- Fixed block that ends the swing of a robot's upper arm if the controller fails.
- Two per robot, 600 a year. They stand 24.6° apart on a flat iron face, at radius 172 from the shoulder axis; each is struck on its outer end only.
- The face is machined, and free from radius 145, where the reducer's flange ends, to a straight outer edge at each block, 193 mm from the shoulder axis. The arm's cast underside sweeps over the blocks, 42 mm above the face.
- What strikes it: a steel buffer tube, 30 mm across, with its centre 21 mm above the face and, at the tip, 171.3 mm from the shoulder axis. At contact its flat tip leans 15.4° to the block's radial centre line.
- Force: 80 kN at the first peak, then about 60 kN.
- The buffer must fold straight, and the block must not shift.

A buffer folds straight only if it lands flat, so both ends of the block are sawn at 15.4° to its centre line. With two mirrored ends, one piece serves either position. It is 70 mm long at radius 172, where the pitch is 73 mm, so the pair stand side by side without touching.

The buffer covers heights of 6 to 36 mm, and I make the block 40 high. It is 40 mm wide radially, from 40 x 40 bar, and reaches further inward from the dowel than outward: from radius 149.5, which is 4.5 mm clear of the reducer's flange, to 189.5, which stays on the machined face. This backs the whole 30 mm tube. In line with the dowel, the struck end lies at radius 175.5; the tube lands 4.3 mm further in, and needs 19.3 mm of the end inward from there. A block 35 mm wide, centred on the dowel, has only 18.2, and 1.1 mm of the tube's rim would overhang; this one has 23.3.

C45 bar is strong enough and needs only sawing, drilling, reaming and counterboring. Screws alone should not locate it, so a 20 mm dowel in the middle of its length takes the push: 80,000 / 314 is 255 MPa in shear, before any friction helps. It must be a hardened dowel, as a soft one yields in shear at about 200 MPa. Two M12 screws beside it, with sunk heads, hold the block down against tipping.

CAD program (build123d, mm):

```python
"""Shoulder stop. The origin lies on the iron face, at radius 172 from the shoulder axis; X points away from that axis, and Z out of the face."""

import math
from collections import namedtuple
from build123d import *

def polar(radius, angle, centre=(0, 0)):
    return centre[0] + radius * math.cos(math.radians(angle)), centre[1] + radius * math.sin(math.radians(angle))


def facing(origin, normal, across=None):
    """A place on a face, with Z out of the metal."""
    return Plane(origin, x_dir=across, z_dir=normal).location


def up(z):
    return Pos(0, 0, z)


def down(z):
    return Pos(0, 0, z) * Rot(180, 0, 0)


def on(frame, spots, z=0, turned_over=False):
    return [frame * Pos(x, y) * (down(z) if turned_over else up(z)) for x, y in spots]


Holes = namedtuple("Holes", "places d depth kind", defaults=("drill",))
PITCH = {3: 0.5, 4: 0.7, 5: 0.8, 6: 1, 8: 1.25, 10: 1.5, 12: 1.75, 14: 2, 16: 2, 20: 2.5}
CLEAR = {3: 3.4, 4: 4.5, 5: 5.5, 6: 6.6, 8: 9, 10: 11, 12: 13.5, 14: 15.5, 20: 22}
COUNTERBORE = {4: 7.5, 5: 10, 6: 11, 8: 15, 10: 18, 12: 20, 14: 24, 20: 36}
COUNTERSINK = 12  # ISO 10642 M5, set 0.4 under a round face
HERE = Location()
Buffer = namedtuple("Buffer", "d length wall floor")
BUFFERS = {"Large": Buffer(30, 40, 2.5, 3), "Small": Buffer(20, 25, 1.5, 2)}
Stop = namedtuple("Stop", "buffer radius lug flare block width")
STOPS = {1: Stop("Large", 220, 18, 0, 14, 56), 2: Stop("Large", 172, 20, 16, 35, 44), 3: Stop("Small", 160, 12, 0, 16, 36)}


def buffer_seat(stop, side=1):
    """On the lug, which lies along X."""
    return facing((stop.radius, side * stop.lug, 0), (*polar(1, side * (90 + stop.flare)), 0))


def stop_mitre(stop):
    """The angle by which a block's ends open outward, so that they lie flat on the buffer."""
    tip = buffer_seat(stop).position.dot(Vector(*polar(1, 90 + stop.flare))) + BUFFERS[stop.buffer].length
    return round(math.degrees(math.atan2(stop.block, stop.radius) + math.asin(tip / math.hypot(stop.block, stop.radius))), 1)


def wedge(x0, x1, half, angle):
    """The corners of a trapezium that is 2 x half wide at x = 0."""
    return [(x, side * (half + x * math.tan(math.radians(angle)))) for x, side in ((x0, -1), (x1, -1), (x1, 1), (x0, 1))]


STOP_2, STOP_2_SCREWS, STOP_2_DOWEL = (40, 40), [(2, 21.5), (2, -21.5)], [(0, 0)]  # width and height
STOP_2_OUTER = 17.5  # from the dowel to the outer side; the inner side lies further from it, to back the whole buffer
SHOULDER_STOP_HOLES = [Holes(on(HERE, STOP_2_SCREWS, 0, True), CLEAR[12], STOP_2[1]), Holes(on(HERE, STOP_2_DOWEL, 0, True), 20, 22, "ream"),
                       Holes(on(HERE, STOP_2_SCREWS, STOP_2[1]), COUNTERBORE[12], 12, "flat")]


def chamfered(profile):
    """The corners of a closed profile; (r, z, c) is a corner that is broken by c."""
    points = []
    for k, (r, z, *size) in enumerate(profile):
        for other in (profile[k - 1], profile[(k + 1) % len(profile)]) if size else ():
            t = size[0] / math.dist((r, z), other[:2])
            points.append((r + (other[0] - r) * t, z + (other[1] - z) * t))
        if not size:
            points.append((r, z))
    return points


def half_section(profile):
    """The sketch of a closed profile (radius, z)."""
    return Face(Wire.make_polygon([(r, 0, z) for r, z in chamfered(profile)]))


def revolved(profile):
    return Solid.revolve(half_section(profile), 360, Axis.Z)


def hole_profile(holes):
    r, depth, point = holes.d / 2, holes.depth, math.tan(math.radians(31))
    if holes.kind == "tap":
        core, drilled = r - PITCH[holes.d] / 2, depth + 3 * PITCH[holes.d]
        return [(0, 1), (r, 1), (r, -depth), (core, -depth), (core, -drilled), (0, -drilled - core * point)]
    if holes.kind == "sunk":
        return [(0, 1), (COUNTERSINK / 2 + 1, 1), (r, r - COUNTERSINK / 2), (r, -depth), (0, -depth - r * point)]
    return [(0, 1), (r, 1), (r, -depth), (0, -depth - r * point * (holes.kind != "flat"))]


def drill(*tables):
    """Takes the holes out of the piece in hand."""
    if tables:
        add([place * revolved(hole_profile(holes)) for holes in tables for place in holes.places], mode=Mode.SUBTRACT, clean=False)


def stop_block(stop, width, height, outer, holes):
    with BuildPart() as piece:
        with BuildSketch():
            Polygon(*wedge(outer - width, outer, stop.block, stop_mitre(stop)), align=None)
        extrude(amount=height)
        drill(*holes)
    return piece.part


result = stop_block(STOPS[2], *STOP_2, STOP_2_OUTER, SHOULDER_STOP_HOLES)
```
